A lift mast has a service opening in its front wall, through which a fitter sets the guide rollers. It needs a lid that keeps fingers out while the lift runs. Take the opening's centre as datum.

- The opening is 120 wide and 130 high.
- Two tool holes of 12 mm stand at the same height, 101 mm to each side. They must be closed too.
- The wall is flat for 124 mm to each side. A sloping roof meets it 164 mm below the datum.
- M6 nuts are pressed in flush from behind, 85 mm to each side, 75 mm above and below.
- No load but a hand leaning on it. It comes off at services, perhaps twice a year.
- It is in plain view, indoors.

Quantity: 200 a year.

One lid can close all three holes, so I size it by the outer two. Their far edges are 107 mm from the centre. At 230 mm wide the lid covers them by 8 mm and stays on the flat of the wall. Its height of 180 mm laps the opening by 25 mm above and below and puts the screws 15 mm in from the edge.

It is flat 1.5 mm DC01, cut by laser. The wall supports it all round the opening, so a leaning hand only has to be carried across 120 mm, and folded edges would add work for nothing.

Four 6.6 mm holes match the pressed nuts, and button-head screws sit low on the face. The corners have an 8 mm radius so they don't scratch the fitter or shed their paint. It is powder coated, since it is seen.

CAD program (CadQuery, mm):

```python
"""Hatch cover. Heights count from the floor, so the opening's centre is at y = 0, z = 900; the wall's face is at x = 0 and the lid lies on its -x side."""

import cadquery as cq


def grid(first, second):
    return [(a, b) for a in first for b in second]


def pair(size):
    return -size, size


CLEAR = {3: 3.4, 4: 4.5, 5: 5.5, 6: 6.6, 8: 9, 10: 11, 12: 13.5}  # ISO 273
HOOD_T = 1.5
HATCH_HALF, HATCH_ZS, HATCH_SCREWS = 115, (810, 990), grid(pair(85), (825, 975))


def make_hatch_cover():
    low, high = HATCH_ZS
    holes = cq.Workplane("YZ").pushPoints(HATCH_SCREWS).circle(CLEAR[6] / 2).extrude(-HOOD_T)
    return (
        cq.Workplane("YZ")
        .center(0, (low + high) / 2)
        .rect(2 * HATCH_HALF, high - low)
        .extrude(-HOOD_T)
        .edges("|X")
        .fillet(8)
        .cut(holes)
    )


result = make_hatch_cover()
```
